Inside a power module, this conductor takes 1000 A from two bolted terminals to six substrates. Datum: module centre at the heat sink face, z up.

- Substrate pads: copper tops at z 4.3, centred at y -107.5 and every 39 mm after it. Free landing x 10 to 17, 15 mm along y. Joined by an ultrasonic tool from above.
- Bond wires below the bar reach z 6.5.
- Next busbar above: underside at z 11, width x ±8; its legs pass outside x 10.5, 16 mm wide, centred at y -89 and every 39 mm after it. A third busbar, over that one, has 8 mm legs beyond x -10.5 at the same y. A 1.1 mm spacer lies between this bar and the next, with 3.2 mm pegs reaching 0.9 mm down at x 0, y ±88.
- Lid slots: 2.5 x 19 mm at x -11.25, y -70 and 4. The lid is fitted from above, before the terminals take their final shape.
- Terminal faces: top at z 38, M8 bolts at x 0, over 13 mm nuts whose tops are at z 36.3.

Keep 1 mm from other poles. A terminal may be pulled up with 100 N. Gel-filled, up to 125 °C; 20,000 a year.

Wires below and a busbar above leave a narrow level for the web. A 1.5 mm strip at z 8 keeps 1.5 mm to each. It is 16 mm wide, matching the bar above, which keeps the current loop small.

Half-hard copper carries the current and still folds. Two 18 mm tabs share 1000 A: 500 / 27 mm² = 18.5 A/mm² if they share it evenly. They rise straight through the lid's slots and are folded over the nuts afterwards, with 9 mm holes for the bolts.

Six 14 mm feet leave the opposite edge, clear of the web, so that the tool reaches them. Their legs lean at 60°. Web and foot centrelines are only 3.7 mm apart, while two square bends at this thickness need 4.5 mm.

Holes of 4 mm take the spacer's pegs. The bar is stamped and nickel plated. The 100 N pull tries to peel the feet off; how they share it is to be tested.

CAD program (FreeCAD, mm):

```python
"""Plus busbar."""

import FreeCAD as App
import Part
from FreeCAD import Vector
from math import radians, tan

HEIGHT = 38
BASE_T = 3
TILES = 6
PITCH = 39
MOUNTS = [(k - TILES / 2) * PITCH for k in range(TILES + 1)]
CELLS = [y + PITCH / 2 for y in MOUNTS[:-1]]  # a substrate at each
BAR_T, RISER_X, TAB_W, TAB_TIP, TAB_HOLE, TAB_R = 1.5, 11.25, 18, 9.5, 9, 0.8
TAB_PITCH, FIRST_TAB, OUTPUT_Y = 37, -107, 50
DC_TABS = [FIRST_TAB + k * TAB_PITCH for k in range(4)]
BOLTS = [*DC_TABS, OUTPUT_Y - TAB_W / 2, OUTPUT_Y + TAB_W / 2]
WEB_W, WEB_L = 16, 236  # stacked close for low inductance
FOOT_TIP = 16.8  # six feet share the current, cool the web and take the pull on the tabs
side, tabs, web_z, leg_angle, foot_y, foot_w = -1, DC_TABS[1::2], 8, 60, -10, 14  # this bar's tabs, web and feet
PEG_Y = 88
PEG_HOLE = 4
TILE_T = 0.5
FOIL_T = 0.3
SOLDER_T = 0.2
BACK_Z = BASE_T + SOLDER_T
TILE_Z = BACK_Z + FOIL_T
TRACK_Z = TILE_Z + TILE_T
COPPER_Z = TRACK_Z + FOIL_T


def upright(edge):
    """True for a straight edge along Z."""
    return isinstance(edge.Curve, Part.Line) and abs(edge.tangentAt(edge.FirstParameter).z) > 0.999


def strip(points, t, width):
    """Sheet metal along a centre line, bent at an inner radius of one thickness, with a round-cornered tip."""
    line = [Vector(x, -width / 2, z) for x, z in points]
    runs = [(b - a).normalize() for a, b in zip(line, line[1:])]
    normals = [Vector(-u.z, 0, u.x) for u in runs]
    r = 1.5 * t
    skins, starts, ends = [], [], []
    for d in (-t / 2, t / 2):  # the two skins of the sheet
        skin = []
        p = line[0] + normals[0] * d
        starts.append(p)
        for corner, m, n, run in zip(line[1:-1], normals, normals[1:], runs[1:]):
            turn = r if m.dot(run) > 0 else -r
            middle = (m + n).normalize()
            centre = corner + middle * (turn / middle.dot(m))
            a, b, c = [centre + v * (d - turn) for v in (m, middle, n)]
            skin += [Part.LineSegment(p, a).toShape(), Part.Arc(a, b, c).toShape()]
            p = c
        ends.append(line[-1] + normals[-1] * d)
        skin.append(Part.LineSegment(p, ends[-1]).toShape())
        skins.append(skin)
    root_end = Part.LineSegment(*starts).toShape()
    tip_end = Part.LineSegment(*ends).toShape()

    profile = Part.Face(Part.Wire([*skins[0], tip_end, *reversed(skins[1]), root_end]))
    solid = profile.extrude(Vector(0, width, 0))
    tip = [e for e in solid.Edges if upright(e) and abs(e.CenterOfMass.x - points[-1][0]) < 0.01]
    return solid.makeFillet(TAB_R, tip)


edge, riser = side * WEB_W / 2, side * RISER_X
low, mid, high = COPPER_Z + BAR_T / 2, web_z + BAR_T / 2, HEIGHT - BAR_T / 2
lean = side * (mid - low) / 2 / tan(radians(leg_angle))

tab = strip([(edge, mid), (riser, mid), (riser, high), (-side * TAB_TIP, high)], BAR_T, TAB_W)
foot = strip([(-edge, mid), (lean - riser, mid), (-lean - riser, low), (-side * FOOT_TIP, low)], BAR_T, foot_w)

web = Part.makeBox(WEB_W, WEB_L, BAR_T, Vector(-WEB_W / 2, -WEB_L / 2, web_z))
for y in (-PEG_Y, PEG_Y):
    web = web.cut(Part.makeCylinder(PEG_HOLE / 2, BAR_T, Vector(0, y, web_z)))

part = web.multiFuse(
    [tab.translated(Vector(0, y, 0)) for y in tabs]
    + [foot.translated(Vector(0, cell + foot_y, 0)) for cell in CELLS]
).removeSplitter()

# the roots of the tabs and feet, without the corners of the web
roots = [
    e
    for e in part.Edges
    if upright(e)
    and abs(abs(e.CenterOfMass.x) - WEB_W / 2) < 0.01
    and abs(e.CenterOfMass.y) < WEB_L / 2 - 0.01
]
part = part.makeFillet(TAB_R, roots)

bolt_holes = [Part.makeCylinder(TAB_HOLE / 2, BAR_T, Vector(0, y, HEIGHT - BAR_T)) for y in BOLTS]

result = part.cut(bolt_holes)
Part.show(result)
```
